- First gear of the wheel drive in a small robot vacuum. It sits on the motor's shaft and must turn a crown gear at a quarter of its speed.
- Distances are from the motor's front face, along its shaft.
- Shaft: 2 mm steel, knurled, ending at 9.5. The motor's nose ends at 1.6.
- Crown gear: 40 teeth, module 0.5, 20 degrees, its axis crossing the shaft's at right angles at 18. Its teeth lie from 7.0 to 8.3. Their roots are 3.3 from the shaft's centreline and their tips 2.18.
- Another gear on the crown's axis begins at 14.3.
- 6,000 rpm; 0.55 mN m in use, 1.7 mN m stalled.
- Greased, inside a closed gearbox.
- 200,000 a year.

A quarter of the speed from a 40-tooth crown means 10 teeth. At module 0.5 the load is small: 1.7 mN m at a 2.5 mm pitch radius is 0.7 N. Acetal carries that, runs quietly on the crown gear and is moulded to final shape.

Ten teeth would be undercut at the root, so the profile is shifted outward by 0.3 module. The tips then reach 3.15 mm and the roots 2.03 mm, which leaves 0.15 mm of clearance at both ends of the crown's teeth. It also leaves about 1 mm of material between root and bore.

The bore is 1.95 mm, a press fit on the knurl, and it is blind. The pinion is pushed on until the shaft's end meets the 1 mm floor, so its place needs no gauge. At 5.5 mm long it grips 4.5 mm of shaft and lies from 5 to 10.5 mm, well past both edges of the crown's teeth.

CAD program (build123d, mm):

```python
"""Motor pinion. z = 0 is its open end, 5 mm from the motor's front face, and +z points away from the motor."""

import math
from functools import cache
from build123d import *

LEAD = 0.3  # lead-in chamfer
PRESS = 0.05
BLIND = 1  # floor of a blind bore, which stops the shaft that is pressed in
MODULE, PRESSURE_ANGLE, THINNING = 0.5, 20, 0.05
PINION_T = 10
SHIFT = 0.3
SHAFT_D = 2
PINION_L = 5.5
CUT = Mode.SUBTRACT
CENTRE = [(0, 0)]


def polar(r, degrees, about=(0, 0)):
    return (about[0] + r * math.cos(math.radians(degrees)), about[1] + r * math.sin(math.radians(degrees)))


def centres(*teeth):
    return MODULE * sum(teeth) / 2


def outline(points, plane=Plane.XY):
    """A closed outline; a third number rounds that corner."""
    with BuildSketch(plane) as sketch:
        with BuildLine():
            Polyline([p[:2] for p in points], close=True)
        make_face()
        for x, y, radius in (p for p in points if len(p) == 3):
            fillet(sketch.vertices().sort_by_distance((x, y, 0))[0], radius)
    return sketch.sketch


def spun(profile, places=CENTRE, mode=Mode.ADD):
    """An (r, z) profile revolved about an upright axis at each place."""
    for x, y in places:
        body = revolve(Pos(x, y) * outline(profile, Plane.XZ), Axis((x, y, 0), (0, 0, 1)), mode=mode)
    return body


def bore(places, d, z0, z1, through=False, lead=LEAD):
    """Straight holes with a lead-in at z0, and at z1 too if they go through."""
    r, step = d / 2, math.copysign(lead, z1 - z0)
    far = [(r, z1 - step), (r + lead, z1)] if through else [(r, z1)]
    spun([(0, z0), (r + lead, z0), (r, z0 + step), *far, (0, z1)], places, CUT)


def half_tooth(teeth, shift, r, thinning=THINNING):
    """Half the angle, in radians, that an involute tooth spans at radius r."""
    alpha, pitch_r = math.radians(PRESSURE_ANGLE), centres(teeth)
    here = math.acos(min(1, pitch_r * math.cos(alpha) / r))
    thickness = MODULE * (math.pi / 2 + 2 * shift * math.tan(alpha)) - thinning
    return thickness / (2 * pitch_r) + math.tan(alpha) - alpha - math.tan(here) + here


def flank(teeth, shift=0, thinning=THINNING):
    """(radius, half angle) of a tooth at its root, the foot of the involute, half way up and its tip."""
    root, tip = (centres(teeth) + MODULE * (shift + depth) for depth in (-1.25, 1))
    foot = max(root + 0.1, centres(teeth) * math.cos(math.radians(PRESSURE_ANGLE)))
    return [(r, half_tooth(teeth, shift, r, thinning)) for r in (root, foot, (foot + tip) / 2, tip)]


def toothed(teeth, side):
    """A gear's outline from one flank; the first tooth lies on +x."""
    up, down = ([polar(r, way * math.degrees(half)) for r, half in side] for way in (-1, 1))
    with BuildLine() as tooth:
        Line(up[:2])
        ThreePointArc(up[1:])
        Line(up[3], down[3])
        ThreePointArc(down[:0:-1])
        Polyline(down[1], down[0], polar(side[0][0], 360 / teeth - math.degrees(side[0][1])))
    with BuildSketch() as sketch:
        make_face([place * edge for place in PolarLocations(0, teeth) for edge in tooth.edges()])
    return sketch.sketch


def spur(teeth, shift=0):
    return toothed(teeth, flank(teeth, shift))


@cache
def make_motor_pinion():
    with BuildPart() as pinion:
        extrude(spur(PINION_T, SHIFT), PINION_L)
        bore(CENTRE, SHAFT_D - PRESS, 0, PINION_L - BLIND, lead=0.15)
    return pinion.part


result = make_motor_pinion()
```
